- Insulates a block of battery cells from the earthed steel around it. The cells can stand at 806 V to earth.
- The block is nine plastic trays in a row, with slits of 0.5 mm between them: 470 mm long, 272 deep and 122 high, long edges R3. Metal end plates close its two ends.
- The slits must be covered on top, rear and underside.
- On the front, cell tabs and locating pegs need the zone up to 44 mm above and below mid-height. A 2 mm plastic plate lies over the front.
- Two steel straps, 10 mm wide, run round the block 50 to 60 mm above and below mid-height. At the rear they lie directly on this part.
- The underside is glued to a steel floor and passes on the cells' weight, 273 N.
- Up to about 52 °C.
- 70,000 a year.

The slits between the trays are open paths from the cells to straps, floor and lid. One sheet of self-adhesive polyester film, wrapped round the pressed block, closes them on top, rear and underside without a joint. It is 0.25 mm thick, so 806 V gives 806 / 0.25 = 3.2 kV/mm, a small fraction of what polyester withstands. It also takes up hardly any room.

At the front the sheet ends in two lips, 16 mm high. They cover the slits where the straps pass and run almost 5 mm further toward the tabs, which lengthens the path over the surface. They stop 45 mm from mid-height, so the pegs stay free.

The sheet is 469 mm long, 0.5 mm short of each end plate, so it doesn't butt against them. It is die cut flat and creased warm at four corners, to lie close round the trays' R3 edges.

CAD program (CadQuery, mm):

```python
"""Pack liner. Self-adhesive film, wrapped round the pressed stack. It closes the slits between the trays (cassettes) toward floor, straps and lid,
and its two lips, under the margins of the plastic plate (carrier), give the cells 14 of creepage at the front."""

import cadquery as cq

CELLS = 32
CELL_T = 12.2
WEB_T = 1.2
PAD_FITTED = 8.6
BAY = 4 * CELL_T + WEB_T + PAD_FITTED
CASSETTE_L = 272
CASSETTE_H = 122
CASSETTE_R = 3
STACK_X = (CELLS // 4 * BAY + WEB_T) / 2
LINER_T = 0.25
LINER_LIP = 16
PACK_L = CASSETTE_L + 2 * LINER_T
PACK_H = CASSETTE_H + 2 * LINER_T
CARRIER_PLAY = 0.5

length = 2 * (STACK_X - CARRIER_PLAY)

stack = cq.Workplane("XY").box(length + 2, CASSETTE_L, CASSETTE_H).edges("|X").fillet(CASSETTE_R)
front = cq.Workplane("XY", origin=(0, -PACK_L / 2, 0)).box(length + 2, LINER_LIP, PACK_H - 2 * LINER_LIP)

result = (
    cq.Workplane("XY")
    .box(length, PACK_L, PACK_H)
    .edges("|X")
    .fillet(CASSETTE_R + LINER_T)
    .cut(stack)
    .cut(front)
)
```
